At each corner of a wire fruit basket, something must hold the top frame above the floor frame and also carry an upper basket.

Work in the corner's diagonal plane, from the centre of the floor frame's wire. Both frames are 4 mm round wire. The top frame's corner lies 39.6 mm outward and 92 mm up. A 6 mm round rod from the upper basket comes in from the inside, sloping down outward at 21.6 degrees. It ends square, 2.3 mm short of the top frame's wire centre, with a 1 mm bevel round the end for the weld. Its underside is in line with the wire's. Both the rod and the top frame need support from below, and the rod needs enough contact to be fixed there.

With fruit heaped to one side, the rod brings down 28 N and a bending moment of 2.2 Nm. The top frame must sit level. All the neighbours are bare steel, and the basket is used in a damp kitchen. The quantity is 120,000 a year.

A post aimed straight at the top frame's corner would leave the rod less than 1 mm of support. I aim the axis 3 mm inside that corner instead. The frame then lies over the top's outer edge, and the rod overlaps the top by 3.7 mm. The post's chamfer takes 0.5 mm of that and the rod's bevel 1 mm, so 2.2 mm bears, and weld fills the bevel. This gives a lean of 21.6 degrees, so a plain square cut is parallel to the rod and no mitre is needed.

The post is a straight 6 mm rod of S235, 96.1 mm long, from the floor wire's surface to the underside of the top frame. If it takes the whole 2.2 Nm, the stress is 2,200 / 21.2 = 104 MPa. Even at the 5 mm face inside the end chamfer it is about 180 MPa, below the yield of 235.

It is straightened, cut and chamfered 0.5 mm at both ends. Both ends are alike, so it cannot go in upside down. Equal lengths keep the top frame level. The post is welded in bare, and the whole basket is then phosphated and powder coated against the damp.

The model, in CadQuery:

```python
"""Corner post, drawn upright from the middle of its lower end.

In the basket it leans outward, and this end sits on the floor wire, 2 mm from the wire's centre.
"""

from math import asin, atan2, cos, hypot, sin, sqrt
import cadquery as cq

ROD_D = 6  # corner posts and curved rods
FRAME_D = 4
BALL_D = 14  # the basket's ball feet, under the floor frame
LOWER = dict(
    flare=28,  # the rim stands this far outside the floor frame
    floor_z=BALL_D + FRAME_D / 2,
    rim_z=108,
)
POST_CHAMFER = 0.5
POST_INSET = 3  # from the lower rim's corner: the rim lies on the edge of the post's top, a rod's foot on the rest


def depth(tier):
    return tier["rim_z"] - tier["floor_z"]


def post_top():
    """In the corner's diagonal plane, about the lower floor frame's wire: x outward, y up."""
    x, y = sqrt(2) * LOWER["flare"], depth(LOWER)
    rim = hypot(x, y)
    inward = asin(POST_INSET / rim)
    angle = atan2(y, x) + inward
    reach = rim * cos(inward) - FRAME_D / 2
    return cq.Vector(reach * cos(angle), reach * sin(angle))


def post_length():
    return post_top().Length - FRAME_D / 2


result = (
    cq.Workplane("XY")
    .circle(ROD_D / 2)
    .extrude(post_length())
    .edges("%CIRCLE")
    .chamfer(POST_CHAMFER)
)
```
